A driver sets the height of a farm machine by cranking an upright M20 x 2.5 screw. This piece links the crank's hub to its handle.
- Hub: 30 mm round steel on the screw's axis; the piece lies on its flat top and is welded to it.
- Handle: 17 mm round steel, 92 mm long, standing upright on the piece and welded to it.
- Turning the screw under 2 kN takes about 4 N·m; the hand should need no more than 80 N.
- A careless 200 N push at the handle's top must not bend it.
- A cloth wall stands 99 mm from the screw's axis.
- Bare hands touch it, outdoors.
- 24 a year.

The hand's force sets the throw: at 63 mm, 4 N·m takes 64 N. The far end then swings at 76 mm and passes the cloth wall by 23.

A flat plate is enough, laser-cut from 9.53 mm mild steel, which welds easily to hub and handle. It is 38 mm wide and 96 long, so a ledge of 4 mm or more stays round the hub for the weld, and 3.5 mm beyond the handle.

The hard case is a push at the handle's top along the arm: 200 N × 97 mm, down to the middle of the plate's thickness, = 19.4 N·m on a section of 38 × 9.53² / 6 = 575 mm³, or 34 MPa. The plate has no holes, since both neighbours are welded to its faces. Its corners have a 10 mm radius, and tumbling takes the edge off for bare hands. Mild steel rusts outdoors, so the crank is painted once hub, plate and handle are welded.

The part in FreeCAD (millimetres):

```python
"""Crank arm."""

import FreeCAD as App
import Part
from FreeCAD import Vector

T10 = 9.53
CRANK = (30, 21)
CRANK_THROW = 63


def make_crank_arm():
    length = CRANK_THROW + 12 + CRANK[1]
    width = CRANK[0] + 8
    arm = Part.makeBox(length, width, T10, Vector(-CRANK_THROW - 12, -width / 2, 0))
    corners = [e for e in arm.Edges if abs(e.BoundBox.ZLength - T10) < 0.01]
    return arm.makeFillet(10, corners)


result = make_crank_arm()
Part.show(result)
```
